- One straight member that two gripper jaws slide along, each with 100 mm of travel.
- Ends: two end plates whose inner faces stand 478 mm apart. Each has a seat of 25 mm diameter, 4 mm deep, with an M12 x 30 screw coming through on its axis and reaching 20.5 mm past the seat's floor.
- Middle: it passes through a 25 mm bore in a plate 26 mm thick.
- Jaws: four PTFE-lined bushes of 25 mm bore and 20 mm length run on it, with felt wicks and polyurethane wipers.
- Bending moment up to 350 N m when a jaw with long fingers grips close to an end, and up to 700 N m if only one jaw meets the part.
- Casting grit and coolant mist.
- Quantity: 500 a year.

A plain round shaft does this job: 478 + 2 x 4 = 486 mm long, so that it bottoms in both seats and sets the distance between the end plates. I turn it to length, tap both ends, then grind and hard chrome it. Hardened shaft steel resists the grit that gets past the wipers, and the chrome resists the coolant.

The diameter is 24.92 mm, which the chrome brings to about 24.94. That leaves running play in the 25 mm bushes without opening the bought bushes or the plate bores.

Each end has M12 thread 25 mm deep in a 31 mm drilling, enough for the 20.5 mm of screw. At the drilled section 350 N m gives about 240 MPa, well inside what this steel bears. The rare 700 N m gives about 490 MPa, which is to be tested. The 1 mm end chamfers lead the shaft through wipers and bushes.

The model, in CadQuery:

```python
"""Upper guide."""

import cadquery as cq

LENGTH = 530
UPPER_D = 25
GUIDE_PLAY = 0.08  # comes off the shafts, whose chrome takes up 0.02 of it
GUIDE_SEAT = 4  # depth in the end plates
LEAD = 0.5  # half the chamfer at the shaft's ends
M12 = (12, 1.75, 10.2)
END_T = 26
END_X = LENGTH / 2 - END_T
GUIDE_L = 2 * (END_X + GUIDE_SEAT)
UPPER_TAP = 25
UPPER_DRILL = 31


def tapped_hole(body, face, thread, tap_depth, drill_depth):
    """A tapped hole in the middle of an end face."""
    return (
        body.faces(face)
        .workplane(centerOption="CenterOfBoundBox")
        .cboreHole(thread[2], thread[0], tap_depth, drill_depth)
    )


d = UPPER_D
thread = M12
tap_depth = UPPER_TAP
drill_depth = UPPER_DRILL

shaft = (
    cq.Workplane("XY")
    .circle((d - GUIDE_PLAY) / 2)
    .extrude(GUIDE_L / 2, both=True)
    .edges("%CIRCLE")
    .chamfer(2 * LEAD)
)
for face in ("<Z", ">Z"):
    shaft = tapped_hole(shaft, face, thread, tap_depth, drill_depth)

result = shaft
```
